A customer welds a pressure gauge to this piece, and it seals in a 1/4 inch female face-seal port. There are two on each regulator, so 2,400 a year.

Measure from the crest of the port's bead, which is 7.85 mm in diameter. A metal gasket, 0.7 mm thick with a 5.6 mm hole, lies on it, and this piece needs a matching bead on the other side. The port is 12.3 mm wide up to 1.1 mm and 12.9 mm beyond. A loose male nut with a 9.1 mm bore pushes on the piece at 5.5 mm and ends at 22.8 mm. It has to go on from the gauge end before welding.

The gauge's tube is 6.35 × 4.6 mm, joined by an orbital welding head that grips the tube. The gas is at 20.7 bar and may be oxygen.

The nut must slide on from the gauge end, so everything behind the shoulder stays under its 9.1 mm bore. The neck is 8.9 mm and ends 2.9 mm beyond the nut. From there 20 mm of plain 6.35 mm tube gives the welding head its grip. The piece is 45 mm long.

At the front, an 11.4 mm head carries the bead. A collar of 12.65 mm at its back runs in the port's 12.9 mm core with 0.125 mm a side, which keeps the two beads in line. The nut pushes on the back of that collar.

It is turned from 316L to match the gauge's tube in the weld. The bead is cut with the piece held in a collet on the neck. The 4.6 mm bore is drilled from both ends, because it is long for its width, then honed through and electropolished.

CAD program (FreeCAD, mm):

```python
"""Gauge gland. Face seal 1/4; the tube stub stays open until the fitter welds a gauge on.

z = 0 is the crest of the gland's own bead, 0.7 mm (the gasket) out from the crest of the port's bead; z runs toward the gauge.
"""

import FreeCAD as App
import Part
from FreeCAD import Vector

STUB, STUB_BORE = 6.35, 4.6  # 1/4 inch tube
BEAD_HIGH, BEAD_WIDE = 0.4, 1.4
QUARTER_BEAD = 7.85
QUARTER_HEAD = 11.4
QUARTER_COLLAR = 12.65
QUARTER_NECK = 8.9
NOSE_LONG = 4.8
GAUGE_GLAND_LONG = 45
GAUGE_NECK_END = 25


def rod(d, z0, z1):
    return Part.makeCylinder(d / 2, z1 - z0, Vector(0, 0, z0))


def bore(piece, d, z0, z1):
    return piece.cut(rod(d, z0, z1))


def rounds(piece, *circles):
    """The round edges on the axis that are given as (diameter, height)."""
    edges = [e for e in piece.Edges if isinstance(e.Curve, Part.Circle)]
    return [e for e in edges for d, z in circles
            if abs(2 * e.Curve.Radius - d) < 1e-3 and (e.Curve.Center - Vector(0, 0, z)).Length < 1e-3]


def bevel(piece, size, *circles):
    return piece.makeChamfer(size, rounds(piece, *circles))


def bead(d):
    """A face seal's round bead, with its crest on z = 0 and its foot above."""
    inner = Vector((d - BEAD_WIDE) / 2, 0, BEAD_HIGH)
    outer = Vector((d + BEAD_WIDE) / 2, 0, BEAD_HIGH)
    arc = Part.Arc(inner, Vector(d / 2, 0, 0), outer).toShape()
    face = Part.Face(Part.Wire([arc, Part.makeLine(outer, inner)]))
    return face.revolve(Vector(0, 0, 0), Vector(0, 0, 1), 360)


gland = rod(QUARTER_HEAD, BEAD_HIGH, NOSE_LONG).multiFuse([
    rod(QUARTER_COLLAR, NOSE_LONG - 1.5, NOSE_LONG),
    rod(QUARTER_NECK, NOSE_LONG, GAUGE_NECK_END),
    rod(STUB, GAUGE_NECK_END, GAUGE_GLAND_LONG),
]).removeSplitter()
gland = bore(gland, STUB_BORE, 0, GAUGE_GLAND_LONG)
gland = bevel(gland, 1, (QUARTER_NECK, GAUGE_NECK_END))
gland = gland.fuse(bead(QUARTER_BEAD)).removeSplitter()

result = gland
Part.show(result)
```
